In a welding positioner, a slewing ring with outer gear teeth sits above a steel deck, and a pinion comes up through the deck to drive it. The ring must be raised until the teeth meet. Design the piece between ring and deck.

Heights are from the deck's machined bed.

- The bed is 414 across, with a 320 pilot bore. The deck is at least 22 thick there.
- The ring's inner part is 72 high, with a 330 bore, and rests on this piece over diameters up to 421. Eighteen M16 screws on a 368 circle go down through both into threads in the deck.
- The ring's teeth lie 10 to 60 above its own underside. The pinion's teeth lie 48 to 108 above the bed. The ring's teeth must mesh over their whole width.
- The load is a tilting moment of 11 kN m and a weight of 26 kN. The table tilts up to 125 degrees: the weight acts along the axis when the table is level, and across it at 90 degrees.
- Ring and deck bore must share one axis.
- 60 a year.

Full mesh needs a height between 38 and 48 mm. I take 41.5, which leaves the pinion 3.5 mm over at one edge of the ring's teeth and 6.5 at the other. Screws of 130 mm then reach 16.5 mm into the deck, a full diameter of thread.

Centring comes from two spigots, each 5 mm long: one for the 320 bore below, one for the 330 bore above. Each has 0.15 mm of play. The blank is flame-cut from S235 plate, and its faces and spigots are turned.

Moment and axial load change the pressure on the faces by under 4 MPa, so strength asks for nothing dearer. Across the axis, friction holds the 26 kN: eighteen screws tightened to 70 kN each press the faces together with 1260 kN, and at a friction of 0.1 that holds 126 kN. What counts is flat support all round the ring. The outside is 410, just within the machined bed, and leaves 12 mm of steel outside the 17.5 mm screw holes. The 300 bore takes out metal that does no work and leaves 10 mm of wall in the lower spigot.

CAD program (build123d, mm):

```python
"""Ring seat."""

import math
from functools import cache
from build123d import *

DECK_BORE = 320
SPIGOT_PLAY = 0.05
PILOT_PLAY = 0.15
SPACER_D, SPACER_BORE, SPACER_H, SPACER_SPIGOT = 410, 300, 41.5, 5
RING_BORE = 330
RING_BOLTS = 18
INNER_BOLT_R = 184
CLEAR = {5: 5.5, 6: 6.6, 8: 9, 10: 11, 12: 13.5, 16: 17.5, 20: 22}
DOWN = (Align.CENTER, Align.CENTER, Align.MAX)
CUT = Mode.SUBTRACT


def polar(radius, angle):
    return radius * math.cos(math.radians(angle)), radius * math.sin(math.radians(angle))


def ring_of(radius, count, start=0):
    return [polar(radius, start + 360 * k / count) for k in range(count)]


def half_section(points, plane=Plane.XZ):
    """A profile of (radius, height) points, for a revolve."""
    with BuildSketch(plane) as section:
        Polygon(*points, align=None)
    return section.sketch


def holes(points, d, deep, on=Plane.XY):
    """Plain holes that go down from a plane."""
    with Locations(on), Locations(*points):
        Cylinder(d / 2, deep, align=DOWN, mode=CUT)


def top(z):
    return Plane.XY.offset(z)


INNER_BOLTS = ring_of(INNER_BOLT_R, RING_BOLTS, 10)


def spigot(bore, long, play=SPIGOT_PLAY):
    """The outside of a spigot, from its tip to the face that it stands on, at z = 0."""
    r = (bore - play) / 2
    return [(r - 1, -long), (r, 1 - long), (r, 0)]


SPACER_OUTSIDE = [*spigot(DECK_BORE, SPACER_SPIGOT, PILOT_PLAY), (SPACER_D / 2, 0), (SPACER_D / 2, SPACER_H), *((r, SPACER_H - z) for r, z in reversed(spigot(RING_BORE, SPACER_SPIGOT, PILOT_PLAY)))]
SPACER_INSIDE = [(SPACER_BORE / 2, SPACER_H + SPACER_SPIGOT), (SPACER_BORE / 2, -SPACER_SPIGOT)]


@cache
def make_ring_seat():
    with BuildPart() as seat:
        revolve(half_section(SPACER_OUTSIDE + SPACER_INSIDE), Axis.Z)
        holes(INNER_BOLTS, CLEAR[16], SPACER_H, top(SPACER_H))
    return seat.part


result = make_ring_seat()
```
